Between the battery and the boards of a 3 kg sumo robot lies this platform, its underside 35 mm over the ring on four M3 posts at (83.5/122, ±78) and two bracket tops at (131, ±68), x from the blade's edge and y from the middle. It carries board standoffs at (90.5/138.5, ±31), (135, ±50.5), (135, ±73) and (99, ±73), three sensors on top facing forward at x 88, y 0 and ±53 (the outer two turned 15° outward), and two below facing sideways at (103.5, ±80), each with two M3 holes 25.4 apart and 3.2 behind its face; wires rise through 14.3 mm bushings at (125, ±42). Battery straps end 1.5 mm below it, gearmotors lift out behind x 141.5 (behind 142.7 where y is within ±42), at its height the tyres turn behind x 142 where y is beyond ±75, a fall makes one bracket push inward with 550 N, and 300 are needed a year for indoor use.

Everything here fastens through a flat face, so a flat plate is enough: 2 mm S235, laser-cut, countersunk from both sides and powder-coated.

With only 1.5 mm over the battery straps, the screws for the standoffs and front sensors are countersunk from below. The two bracket screws are countersunk from above. Their cones seat without play, so the plate takes a bracket's thrust at once and passes it to the other bracket.

Behind each bushing hole a strip of 6.9 mm is left. Even if it carried everything, the stress would be 550 / (6.9 x 2) = 40 MPa, against a yield of 235.

The rear edge beside the gearboxes stops at x 139, which leaves 2.5 mm when a gearmotor is lifted past. Nearer the middle, where the gearmotors are slimmer, a tail reaches 142.5 and makes room for the carrier's rear standoffs. The rear outer corners are cut back.

CAD program (CadQuery, mm):

```python
"""Deck, built with its underside on z = 0, not at its height over the ring; x and y are as in the brief."""

import cadquery as cq

SIDES = (-1, 1)  # left, right
DECK_T, BRACKET_T = 2, 6  # deck; motor brackets
M3_CLEAR = 3.4
M3_SINK = 6.7
MOTOR_Y = 65
BRACKET_Y = MOTOR_Y + BRACKET_T / 2
BRACKET_FRONT_SCREW = 131
DECK_X, DECK_Y, DECK_TAIL = (79, 139), 82, (142.5, 36)
POSTS = [(x, s * 78) for s in SIDES for x in (83.5, 122)]
GROMMET_AT = (125, 42)
GROMMET_HOLE = 14.3
SENSOR_HOLES, SENSOR_HOLE_BACK = 25.4, 3.2
FRONT_SENSOR_X = 88
OUTER_SENSOR_Y, OUTER_SENSOR_TURN = 53, 15
SIDE_SENSOR = (103.5, 80)
CARRIER_X = 114.5
CARRIER_HOLES = (48, 62)
DRIVER_X = 114
DRIVER_Y = 61.75
DRIVER_HOLES_U, DRIVER_HOLES_V = (-15, 21), 11.25


def row(count, pitch):
    """Evenly spaced places about 0."""
    return [(i - (count - 1) / 2) * pitch for i in range(count)]


def mirrored(half):
    """A closed outline from its half on +y."""
    return half + [(x, -y) for x, y in reversed(half) if y]


def facing(x, y, heading):
    """The place of a sensor whose face looks along the heading, in degrees from +x."""
    return cq.Location((x, y, 0), (0, 0, heading))


FRONT_SENSORS = [facing(FRONT_SENSOR_X, s * OUTER_SENSOR_Y, 180 - s * OUTER_SENSOR_TURN) for s in (-1, 0, 1)]
SIDE_SENSORS = [facing(SIDE_SENSOR[0], s * SIDE_SENSOR[1], s * 90) for s in SIDES]
SENSOR_FIXING = [(-SENSOR_HOLE_BACK, y, 0) for y in row(2, SENSOR_HOLES)]
FRONT_SENSOR_HOLES, SIDE_SENSOR_HOLES = (
    [(place * cq.Location(hole)).toTuple()[0][:2] for place in places for hole in SENSOR_FIXING]
    for places in (FRONT_SENSORS, SIDE_SENSORS))
CARRIER_FIXING = [(u, v) for u in row(2, CARRIER_HOLES[0]) for v in row(2, CARRIER_HOLES[1])]
DRIVER_FIXING = [(u, s * DRIVER_HOLES_V) for u in DRIVER_HOLES_U for s in SIDES]
STANDOFFS = [(CARRIER_X + u, v) for u, v in CARRIER_FIXING] + [
    (DRIVER_X + u, s * DRIVER_Y + v) for s in SIDES for u, v in DRIVER_FIXING if u > 0 or s * v > 0]
DECK_SUNK_HOLES = STANDOFFS + FRONT_SENSOR_HOLES  # no head or tip stands out over the battery
SHOULDER_SCREWS = [(BRACKET_FRONT_SCREW, s * BRACKET_Y) for s in SIDES]  # countersunk, so that they take the brackets' thrust without play
GROMMETS = [(GROMMET_AT[0], s * GROMMET_AT[1]) for s in SIDES]


def deck_blank():
    (front, rear), (tail_x, tail_y) = DECK_X, DECK_TAIL
    corner = DRIVER_Y + DRIVER_HOLES_V + 4.5  # cut back to clear the tyre
    outline = mirrored([(front, DECK_Y), (rear - 2 * (DECK_Y - corner), DECK_Y), (rear - 2, corner),
                        (rear, corner - 3), (rear, tail_y + tail_x - rear), (tail_x, tail_y)])
    return cq.Workplane("XY").polyline(outline).close().extrude(DECK_T).edges("|Z and <X").fillet(3)


deck = (
    deck_blank()
    .faces(">Z").workplane(origin=(0, 0, DECK_T))
    .pushPoints(POSTS + SIDE_SENSOR_HOLES).hole(M3_CLEAR)
    .faces(">Z").workplane(origin=(0, 0, DECK_T))
    .pushPoints(GROMMETS).hole(GROMMET_HOLE)
    .faces(">Z").workplane(origin=(0, 0, DECK_T))
    .pushPoints(SHOULDER_SCREWS).cskHole(M3_CLEAR, M3_SINK, 90)
    .faces("<Z").workplane(origin=(0, 0, 0))
    .pushPoints([(x, -y) for x, y in DECK_SUNK_HOLES])  # y is reversed, seen from below
    .cskHole(M3_CLEAR, M3_SINK, 90)
)

result = deck
```
